- Carries and drives one track wheel of a small robot, straight from a gearmotor.
- Datum: the hull's outer side face, z outward, mm.
- Motor shaft: 12 across, from inside to z 13, with a 4 × 4 key (DIN 6885) at z -7 to 11 that stands 1.5 proud.
- Two 6003 bearings (17 × 35 × 10) at z 17 and 39, with a loose spacer between their inner rings.
- Wheel hub: round bore 17.1 from z 49 to 61, then a 14 mm hexagon to z 95. An M6 screw and washer pull the hub inward, and so clamp the bearings.
- Torque 7 Nm, peak 20. Side load 300 N at z 69.
- The outer end meets water and mud.
- 300 a year.

Torque comes in by a key and leaves by a hexagon, with two bearings between. The axle is turned from 303 stainless, which cuts freely and needs no coating on its fits.

A 22 mm head holds the motor socket and ends at z 17 as the inner bearing's shoulder. The bearing seats are 17.01, a light press. The hexagon ends at z 94, 1 mm short of the hub's face, so the M6 screw clamps hub, bearings and spacer against the shoulder and not the axle's own end.

The keyway is closed outward: 3.2 mm of wall remains over it, so the socket stays a full ring along nearly the whole key. A 4.5 mm cross hole at z 12.5 lets the slotting tool run out. At 20 Nm the key presses with 3,330 N on 1.5 × 18 mm: 123 MPa. The hexagon sees about 20,000 / (0.19 × 14³) = 38 MPa in shear.

The part in build123d (millimetres):

```python
"""Axle."""

import math
from build123d import *

AXLE_HEX = 14
AXLE_SOCKET_D, AXLE_SOCKET_Z = 22, -8  # its outside and its mouth
KEYWAY_W, KEYWAY_TOP, KEYWAY_END, RUN_OUT_D = 4, 7.8, 12.5, 4.5  # DIN 6885 for the motor's shaft of 12 and its key 4 x 4
HEX_PLAY = 0.06
PITCH = {2: 0.4, 2.5: 0.45, 3: 0.5, 4: 0.7, 5: 0.8, 6: 1, 12: 1.5}
LEAD_IN = 0.4
SHAFT_FIT = 0.01
X = Vector(1, 0, 0)
Z = Vector(0, 0, 1)
CUT = Mode.SUBTRACT
STANDING = (Align.CENTER, Align.CENTER, Align.MIN)


def steps(start, *lands, bore=False, lead=LEAD_IN):
    """A turned contour as (radius, z) points. Each land is (diameter, z of its end), or (diameter, z, end diameter) for a cone. Proud corners get a lead-in."""
    points, z, sign = [], start, -1 if bore else 1
    for k, (d, end, *cone) in enumerate(lands):
        r0, r1 = d / 2, (cone[0] if cone else d) / 2
        before = lands[k - 1][2 if len(lands[k - 1]) > 2 else 0] / 2 if k else None
        after = lands[k + 1][0] / 2 if k + 1 < len(lands) else None
        proud = lambda r, other: lead and not cone and (other is None or sign * (r - other) > 2 * lead)
        points += [(r0 - sign * lead, z), (r0, z + lead)] if proud(r0, before) else [(r0, z)]
        points += [(r1, end - lead), (r1 - sign * lead, end)] if proud(r1, after) else [(r1, end)]
        z = end
    return [p for k, p in enumerate(points) if k == 0 or p != points[k - 1]]


AXLE_LANDS = (AXLE_SOCKET_D, 17), (17 + SHAFT_FIT, 60), (16, 94)
AXLE = steps(AXLE_SOCKET_Z, *AXLE_LANDS), []


def ring(diameter, count, first=0):
    return [(diameter / 2 * math.cos(a), diameter / 2 * math.sin(a)) for a in (math.radians(first + 360 * k / count) for k in range(count))]


def outline(corners, plane=Plane.XY):
    """A sketch through corners (x, y), or (x, y, radius) where it is rounded."""
    if sum(a[0] * b[1] - a[1] * b[0] for a, b in zip(corners, corners[1:] + corners[:1])) < 0:
        corners = corners[::-1]
    with BuildSketch(plane) as sketch:
        Polygon(*[c[:2] for c in corners], align=None)
        for corner in corners:
            if len(corner) > 2 and corner[2]:
                fillet(sketch.vertices().sort_by_distance((*corner[:2], 0))[0], corner[2])
    return sketch.sketch


def prism(corners, start, end, plane=Plane.XY, mode=Mode.ADD):
    extrude(outline(corners, plane.offset(start)), end - start, dir=plane.z_dir, mode=mode)


def oblong(x0, x1, y0, y1, radius=0):
    return [(x0, y0, radius), (x1, y0, radius), (x1, y1, radius), (x0, y1, radius)]


def rods(points, way, diameter, length, mode=Mode.ADD):
    with Locations(*[Plane(p, z_dir=way).location for p in points]):
        Cylinder(diameter / 2, length, align=STANDING, mode=mode)


def holes(points, way, diameter, depth, counterbore=None, sink=0):
    """Holes that enter at the points; counterbore is (diameter, depth), sink the width of a 90 degree mouth."""
    rods(points, way, diameter, depth, CUT)
    if counterbore:
        rods(points, way, *counterbore, CUT)
    if sink:
        with Locations(*[Plane(p, z_dir=way).location for p in points]):
            Cone(diameter / 2 + sink, diameter / 2, sink, align=STANDING, mode=CUT)


def seat(point, way, diameter, depth):
    holes([point], way, diameter, depth, sink=LEAD_IN)


def tapped(points, way, size, depth):
    """Blind threads, with the tap drill's hole two pitches deeper."""
    holes(points, way, size - PITCH[size], depth + 2 * PITCH[size], counterbore=(size, depth))


def turned(outside, bore):
    back = bore[::-1] if bore else [(0, outside[-1][1]), (0, outside[0][1])]
    revolve(outline(outside + back, Plane.XZ), Axis.Z)


def hexagon(across_flats):
    return ring(across_flats / math.cos(math.pi / 6), 6, 30)


def hexagon_flats(across_flats, start, end, play=HEX_PLAY):
    with BuildSketch(Plane.XY.offset(start)) as waste:
        Circle(across_flats * 0.7)
        Polygon(*hexagon(across_flats - play), align=None, mode=CUT)
    extrude(waste.sketch, end - start, mode=CUT)


def wheel_shaft(profile):
    turned(*profile)
    hexagon_flats(AXLE_HEX, 60, 94)
    tapped([(0, 0, 94)], -Z, 6, 15)


with BuildPart() as axle:
    wheel_shaft(AXLE)
    seat((0, 0, AXLE_SOCKET_Z), Z, 12, 23)
    holes([(AXLE_SOCKET_D / 2, 0, KEYWAY_END)], -X, RUN_OUT_D, AXLE_SOCKET_D / 2)  # the slotting tool runs out into it
    prism(oblong(0, KEYWAY_TOP, -KEYWAY_W / 2, KEYWAY_W / 2), AXLE_SOCKET_Z, KEYWAY_END, mode=CUT)

result = axle.part
```
